Two batteries, 39 kg together, ride low in the cart, and the foot of a screw lift stands behind them. Both need a floor and walls against mud and stones. Count lengths from the bulkhead that closes the front, heights from the ground, widths from the middle.

Two 40 mm frame rails run overhead, centred at 255 mm, undersides at 275 mm. The batteries cover 400 x 240 mm, from 51 to 291 mm back. Two steel bars, 10 wide, 15 high and 400 long, will be welded across the floor before and behind them. Bumps reach 3 g.

The lift's belt runs on two 45 mm pulleys, 445 mm back, at 155 and 45 mm left of the middle, as seen from the front. Their lowest screw heads are 178 mm up, the lift's column and carriages 176 mm, and the belt has to be changed from below. Space ends 640 mm back, at a sheet wall that hangs between the rails down to 260 mm; the tub is welded to it too. We build 50 carts a year.

I fold the tub from one 2 mm S235 sheet: a floor 484 x 640 mm with two sides and a rear wall 104 mm high. Only the two rear corners need welding. The front stays open, since the bulkhead closes it.

The sides stand 242 mm out, so their top edges meet the rails' undersides and are welded there. The rear wall's top 15 mm lie against the sheet wall behind and are welded to it. The floor's upper face is at 173 mm, 3 mm below the lift's column and carriages and 5 mm below the pulley screws.

At 3 g the batteries press with 1,150 N. Spread over the middle 400 mm of a 484 mm span, that bends the floor with 82 N m, too much for plain 2 mm sheet. The two cross bars have 750 mm³ of section modulus between them and take it at 109 MPa. They end 42 mm short of the sides. There the sheet alone carries 575 N x 42 mm = 24 N m; the 240 mm of it along the batteries have 160 mm³ and take that at 151 MPa, under the 235 MPa at which S235 yields.

A 180 x 64 mm opening with rounded corners lies under both pulleys, so that the belt comes out downward. Four 7 mm holes round it take rivet nuts for a cover.

CAD program (FreeCAD, mm):

```python
"""Tub. Carries the batteries and shields the lift. x = 0 is the cart's middle and z = 0 the ground; y runs rearward and is -100 at the bulkhead."""

import FreeCAD as App
import Part
from FreeCAD import Vector

TORSO_X, TORSO_Y = -143, 345  # the upright axis of the torso that the lift carries
RIVET_NUT = {5: (7, 12, 5.5), 6: (9, 14, 6.5)}  # hole, length, length of thread


def grid(first, second):
    return [(a, b) for a in first for b in second]


def both(size, middle=0):
    return middle - size, middle + size


LIFT_X = -12  # from the torso's axis
LIFT_SPAN = 110
TUBE = 40
LOWER_Z = 295
SKIN_T = 2
HULL_Z = 171
SIDE_RAIL_X = 255
BULKHEAD_Y = -100
BELT_HATCH = {"size": (180, 64), "at": (TORSO_X + LIFT_X + LIFT_SPAN / 2, TORSO_Y), "screws": grid(both(100), both(41))}
TUB_END = 540

BEND = 2 * SKIN_T  # outer radius; the inner one is one thickness
SEAM = SKIN_T + 0.4  # from the outer corner to the edge of a wall at a welded seam


def bend(corners, centre, axis):
    """A quarter bend from the edge of the floor up to a wall."""
    edge = Part.Face(Part.makePolygon(corners + corners[:1]))
    return edge.revolve(centre, axis, 90)


def hatch_screws(hatch):
    return [(x + hatch["at"][0], y + hatch["at"][1]) for x, y in hatch["screws"]]


def hatch_opening(hatch):
    """The cutter for a hatch's opening and the holes of its rivet nuts."""
    (width, depth), (x, y) = hatch["size"], hatch["at"]
    opening = Part.makeBox(width, depth, SKIN_T, Vector(x - width / 2, y - depth / 2, HULL_Z))
    upright = [e for e in opening.Edges if e.BoundBox.ZLength > SKIN_T / 2]
    opening = opening.makeFillet(20, upright)
    holes = [Part.makeCylinder(RIVET_NUT[5][0] / 2, SKIN_T, Vector(a, b, HULL_Z)) for a, b in hatch_screws(hatch)]
    return Part.makeCompound([opening] + holes)


side_x = SIDE_RAIL_X - TUBE / 2 + 7
top = LOWER_Z - TUBE / 2

# Where the flat floor and walls end and the bends begin
floor_x = side_x - BEND
floor_y = TUB_END - BEND
wall_z = HULL_Z + BEND

floor = Part.makeBox(2 * floor_x, floor_y - BULKHEAD_Y, SKIN_T, Vector(-floor_x, BULKHEAD_Y, HULL_Z))

rear_wall = Part.makeBox(2 * (side_x - SEAM), SKIN_T, top - wall_z, Vector(SEAM - side_x, TUB_END - SKIN_T, wall_z))
rear_bend = bend(
    [
        Vector(-floor_x, floor_y, HULL_Z),
        Vector(floor_x, floor_y, HULL_Z),
        Vector(floor_x, floor_y, HULL_Z + SKIN_T),
        Vector(-floor_x, floor_y, HULL_Z + SKIN_T),
    ],
    Vector(0, floor_y, wall_z),
    Vector(1, 0, 0),
)

side_wall = Part.makeBox(SKIN_T, TUB_END - SEAM - BULKHEAD_Y, top - wall_z, Vector(side_x - SKIN_T, BULKHEAD_Y, wall_z))
side_bend = bend(
    [
        Vector(floor_x, BULKHEAD_Y, HULL_Z),
        Vector(floor_x, floor_y, HULL_Z),
        Vector(floor_x, floor_y, HULL_Z + SKIN_T),
        Vector(floor_x, BULKHEAD_Y, HULL_Z + SKIN_T),
    ],
    Vector(floor_x, 0, wall_z),
    Vector(0, -1, 0),
)
sides = [side_bend, side_wall]
sides += [s.mirror(Vector(0, 0, 0), Vector(1, 0, 0)) for s in sides]

tub = floor.multiFuse([rear_bend, rear_wall] + sides).removeSplitter()
tub = tub.cut(hatch_opening(BELT_HATCH))

result = tub
Part.show(result)
```
